Under a drone's floor plate hangs a 170 g battery, 88 x 42 x 24 mm, long side across the aircraft, with 5 mm of foam above it squeezed by 1 mm. It needs a carrier from which it slides sideways without tools, held by a 16 mm strap, and which takes the ground in a hard landing. Four M3 screws come down through the plate at (±22, ±33.5) mm from its centre. Four more M3 screws, which hold standoffs, have their button heads under the plate at (±26, ±26) mm, 5.7 mm wide and 1.65 mm high. The carrier also holds an XT60 panel plug, 15.6 x 8.2 mm with screws 20.5 mm apart, beside the exit, within reach of fingers. The plate's underside is 36 mm above the ground, and at least 5 mm must stay free. Landing presses the battery down with about 30 N. Packs vary by 1 mm and swell; 300 carriers are made a year.

Swelling sets the inside: 44 mm wide and 28 mm high, 2 and 4 mm more than the pack, with a chamfered mouth. The box is open at the top and one end, has 1.6 mm walls and is 29.6 mm high, which leaves 6.4 mm to the ground.

Under the floor, five pockets 0.5 mm deep leave ribs that serve as skids. Side windows save mass, and one in the closed end lets a finger push the pack out. The pack stands 2 mm proud of the mouth, so the strap presses on it. Keepers with 2 x 17 mm slots hold the strap in place.

Four bosses with brass inserts stand out on short arms, each carrying about 8 N on landing. The plug sits in a 3 mm lug beside the mouth, with gussets against push and pull. Bosses, lug and keepers point in different directions, so I print it in PA12 rather than build a mould with slides.

CAD program (FreeCAD, mm):

```python
"""Battery tray. Shields the pack and is the belly skid. The pack slides in from -x, and the lug at the mouth carries the supply plug.
The origin is the centre of the floor plate's top face, 2.5 mm above its underside; x runs across the aircraft, and z points up."""

import FreeCAD as App
import Part
from FreeCAD import Vector
import math

LOWER_T = 2.5
M25_CLEAR = 2.9
CORNER_R = 2
INSERT_D = 4
SUPPLY_Y = 33.5
FC_PITCH = 52
BATTERY_SIZE, PAD_SIZE, PAD_SQUEEZE = (88, 42, 24), (80, 32, 5), 1
BATTERY_H1 = PAD_SQUEEZE - PAD_SIZE[2] - LOWER_T
TRAY_T, TRAY_PLAY, TRAY_LEAD_IN = 1.6, 1, 0.7
TRAY_X1, TRAY_PROUD = 44, 2  # the pack stands proud of the mouth, so that the strap presses on it
BATTERY_X0 = TRAY_X1 - TRAY_T - BATTERY_SIZE[0]
TRAY_X0, TRAY_Y = BATTERY_X0 + TRAY_PROUD, BATTERY_SIZE[1] / 2 + TRAY_PLAY + TRAY_T
TRAY_H0 = BATTERY_H1 - BATTERY_SIZE[2] - TRAY_T
TRAY_H = -LOWER_T - TRAY_H0
TRAY_WINDOW, END_WINDOW, TRAY_WINDOW_PITCH, TRAY_WINDOW_AT = (28, 19), (20, 19), 44, -19
FLOOR_POCKET, FLOOR_POCKETS, FLOOR_POCKET_PITCH, HEAD_NOTCH = (13.5, 39, 0.5), 5, 16.5, (7, 2)
TRAY_SCREW_X, TRAY_BOSS_D, TRAY_BOSS_H, TRAY_ARM_W = 22, 8, 5.5, 4
LUG_T, LUG_Y, GUSSET = 3, 41, (10, 7)
STRAP_SLOT = (2, 17)
KEEPER_W = 5
KEEPER_Y = 15
STRAP_AT = TRAY_H0 + TRAY_T + STRAP_SLOT[1] / 2
XT60_W = 15.6
XT60_H = 8.2
XT60_EARS = 20.5
XT60_X, XT60_AT = TRAY_X0 + LUG_T, TRAY_H0 + TRAY_H / 2  # its face; the pack's socket stands free beside the tray's mouth, where fingers grip it
SIDES = (1, -1)
X, Y, Z = Vector(1, 0, 0), Vector(0, 1, 0), Vector(0, 0, 1)


def mirror_to_four(shape):
    pair = [shape, shape.mirror(Vector(), X)]
    return pair + [s.mirror(Vector(), Y) for s in pair]


def rounded_box(size, corner, axis, radius):
    """A box whose edges along the axis are rounded."""
    box = Part.makeBox(*size, corner)
    edges = [e for e in box.Edges if abs(e.tangentAt(e.FirstParameter).dot(axis)) > 0.9]
    return box.makeFillet(radius, edges)


length, keeper_h = TRAY_X1 - TRAY_X0, STRAP_AT + STRAP_SLOT[1] / 2 + TRAY_T - TRAY_H0
tray = Part.makeBox(length, 2 * TRAY_Y, TRAY_H, Vector(TRAY_X0, -TRAY_Y, TRAY_H0))
tray = tray.cut(Part.makeBox(length - TRAY_T, 2 * (TRAY_Y - TRAY_T), TRAY_H - TRAY_T,
                             Vector(TRAY_X0, TRAY_T - TRAY_Y, TRAY_H0 + TRAY_T)))
mouth = [e for e in tray.Edges
         if e.CenterOfMass.x < TRAY_X0 + 0.01
         and abs(e.CenterOfMass.y) < TRAY_Y - 0.9 * TRAY_T
         and e.CenterOfMass.z > TRAY_H0 + TRAY_T / 2]
tray = tray.makeChamfer(TRAY_LEAD_IN, mouth)

cuts = []
for s in SIDES:
    cuts.append(rounded_box((TRAY_WINDOW[0], 2 * TRAY_Y, TRAY_WINDOW[1]),
                            Vector(s * TRAY_WINDOW_PITCH / 2 - TRAY_WINDOW[0] / 2, -TRAY_Y, TRAY_WINDOW_AT - TRAY_WINDOW[1] / 2),
                            Y, 2 * CORNER_R))
    # clear the heads of the standoffs' screws
    cuts.append(Part.makeBox(HEAD_NOTCH[0], 2 * TRAY_Y, HEAD_NOTCH[1],
                             Vector(s * FC_PITCH / 2 - HEAD_NOTCH[0] / 2, -TRAY_Y, -LOWER_T - HEAD_NOTCH[1])))
for i in range(FLOOR_POCKETS):  # the ribs between the pockets are the skids
    x = (i - (FLOOR_POCKETS - 1) / 2) * FLOOR_POCKET_PITCH
    cuts.append(rounded_box(FLOOR_POCKET, Vector(x - FLOOR_POCKET[0] / 2, -FLOOR_POCKET[1] / 2, TRAY_H0), Z, CORNER_R))
# lets a finger push the pack out
cuts.append(rounded_box((TRAY_T, *END_WINDOW),
                        Vector(TRAY_X1 - TRAY_T, -END_WINDOW[0] / 2, TRAY_WINDOW_AT - END_WINDOW[1] / 2),
                        X, 2 * CORNER_R))
tray = tray.cut(cuts)

# screw bosses, each on an arm that runs into its round side
boss_r = TRAY_BOSS_D / 2
arm_x = TRAY_SCREW_X - TRAY_ARM_W
a = Vector(TRAY_SCREW_X, TRAY_Y, -LOWER_T)
b = Vector(arm_x, TRAY_Y, -LOWER_T)
c = Vector(arm_x, SUPPLY_Y, -LOWER_T)
d = Vector(TRAY_SCREW_X, SUPPLY_Y - boss_r, -LOWER_T)
mid = Vector(TRAY_SCREW_X + boss_r * math.sqrt(0.5), SUPPLY_Y + boss_r * math.sqrt(0.5), -LOWER_T)
outline = Part.Wire([
    Part.LineSegment(a, b).toShape(),
    Part.LineSegment(b, c).toShape(),
    Part.Arc(c, mid, d).toShape(),
    Part.LineSegment(d, a).toShape(),
])
boss = Part.Face(outline).extrude(Vector(0, 0, -TRAY_BOSS_H))
boss = boss.cut(Part.makeCylinder(INSERT_D / 2, TRAY_BOSS_H, Vector(TRAY_SCREW_X, SUPPLY_Y, -LOWER_T - TRAY_BOSS_H)))

lug = Part.makeBox(LUG_T, LUG_Y - TRAY_Y, TRAY_H, Vector(TRAY_X0, TRAY_Y, TRAY_H0))
lug = lug.makeFillet(2 * CORNER_R, [e for e in lug.Edges if e.CenterOfMass.y > LUG_Y - 0.01 and e.Length < LUG_T + 0.01])
plug_y, plug_z = XT60_H + 0.6, XT60_W + 0.6
plug = Part.makeBox(LUG_T, plug_y, plug_z, Vector(TRAY_X0, SUPPLY_Y - plug_y / 2, XT60_AT - plug_z / 2))
ear_r = M25_CLEAR / 2
y0, y1 = SUPPLY_Y - ear_r, SUPPLY_Y + ear_r
z0, z1 = XT60_AT - XT60_EARS / 2, XT60_AT + XT60_EARS / 2
ears = Part.Wire([
    Part.LineSegment(Vector(TRAY_X0, y0, z1), Vector(TRAY_X0, y0, z0)).toShape(),
    Part.Arc(Vector(TRAY_X0, y0, z0), Vector(TRAY_X0, SUPPLY_Y, z0 - ear_r), Vector(TRAY_X0, y1, z0)).toShape(),
    Part.LineSegment(Vector(TRAY_X0, y1, z0), Vector(TRAY_X0, y1, z1)).toShape(),
    Part.Arc(Vector(TRAY_X0, y1, z1), Vector(TRAY_X0, SUPPLY_Y, z1 + ear_r), Vector(TRAY_X0, y0, z1)).toShape(),
])
lug = lug.cut(plug).cut(Part.Face(ears).extrude(Vector(LUG_T, 0, 0)))

gussets = []
for z in (TRAY_H0, -LOWER_T - TRAY_T):  # take the push and pull on the plug
    triangle = Part.makePolygon([
        Vector(XT60_X, TRAY_Y, z),
        Vector(XT60_X + GUSSET[0], TRAY_Y, z),
        Vector(XT60_X, TRAY_Y + GUSSET[1], z),
        Vector(XT60_X, TRAY_Y, z),
    ])
    gussets.append(Part.Face(triangle).extrude(Vector(0, 0, TRAY_T)))

keepers = [
    App.Placement(Vector(TRAY_X0 + KEEPER_W / 2, -TRAY_Y, 0), App.Rotation(Z, 270)),
    App.Placement(Vector(TRAY_X1, KEEPER_Y, 0), App.Rotation()),
]
keeper = Part.makeBox(STRAP_SLOT[0] + TRAY_T, KEEPER_W, keeper_h, Vector(0, -KEEPER_W / 2, TRAY_H0))
strap = Part.makeBox(STRAP_SLOT[0], 2 * KEEPER_W, STRAP_SLOT[1], Vector(0, -KEEPER_W, STRAP_AT - STRAP_SLOT[1] / 2))
strap_places = keepers + [App.Placement(Vector(XT60_X, TRAY_Y, 0), App.Rotation(Z, 90))]

tray = tray.multiFuse(mirror_to_four(boss) + [lug] + gussets + [keeper.transformed(place.toMatrix()) for place in keepers])
tray = tray.cut([strap.transformed(place.toMatrix()) for place in strap_places])

result = tray.removeSplitter()
Part.show(result)
```
